Between an acetal piston and a steel crank roller we need a hard foot that takes the wear. The roller is a ball bearing's outer ring, 28 mm in diameter and 8 mm wide, with 0.3 mm edge breaks. It presses with 490 N, and its line of contact wanders 8.5 mm to each side of the piston's axis. At 800 rpm it can slip at 1.2 m/s, in a bath of semi-fluid grease.

The piston is 29.8 mm across and can be bored to suit, up to 26 mm wide and 15 mm deep from the contact face. The foot must stay in place when air pressure drops and the piston is pulled out by its crown. Yearly need is 1,800.

Sliding at 1.2 m/s under a line contact calls for a hard, smooth face. The contact is about 7.4 mm long on a 14 mm radius, which gives some 410 MPa. Bearing steel 100Cr6 at 60 HRC carries that easily. The foot is turned from bar, hardened and ground on its face, then manganese phosphated so that the surface holds grease.

The disc is 24 mm across. With the roller 8.5 mm off centre, 3.5 mm remains to the rim, and inside its 0.3 mm edge break the face there is still 16 mm long against the roller's 8 mm. It is 3 mm thick, and its back spreads the load over the soft piston.

A stem 10 mm long holds it. At 8.08 mm over its knurl it presses into an 8 mm hole, and the knurl bites into the plastic, so no screw or glue is needed. A 0.5 mm radius joins stem and disc.

CAD program (build123d, mm):

```python
"""Shoe."""

from build123d import *

BREAK = 0.3
CHAMFER = 0.5
SHOE_D = 24
SHOE_T = 3
STEM_D, STEM_L, STEM_R, STEM_GRIP = 8, 10, 0.5, 0.08  # knurled
SHOE_OUTSIDE = [(SHOE_D, 0, BREAK), (SHOE_D, SHOE_T, BREAK), (STEM_D + STEM_GRIP, SHOE_T, -STEM_R), (STEM_D + STEM_GRIP, SHOE_T + STEM_L, CHAMFER)]


def half_section(outline):
    """The sketch of a turned outline, to revolve about z."""
    with BuildSketch(Plane.XZ) as sketch:
        Polygon(*[(d / 2, z) for d, z, *_ in outline], align=None)
        for d, z, *edge in outline:
            if edge:
                corner = sketch.vertices().sort_by_distance((d / 2, z))[0]
                chamfer(corner, edge[0]) if edge[0] > 0 else fillet(corner, -edge[0])
    return sketch.sketch


def to_axis(outline):
    """An outline closed along the axis."""
    return [(0, outline[0][1]), *outline, (0, outline[-1][1])]


with BuildPart() as shoe:
    revolve(half_section(to_axis(SHOE_OUTSIDE)), Axis.Z)

result = shoe.part
```
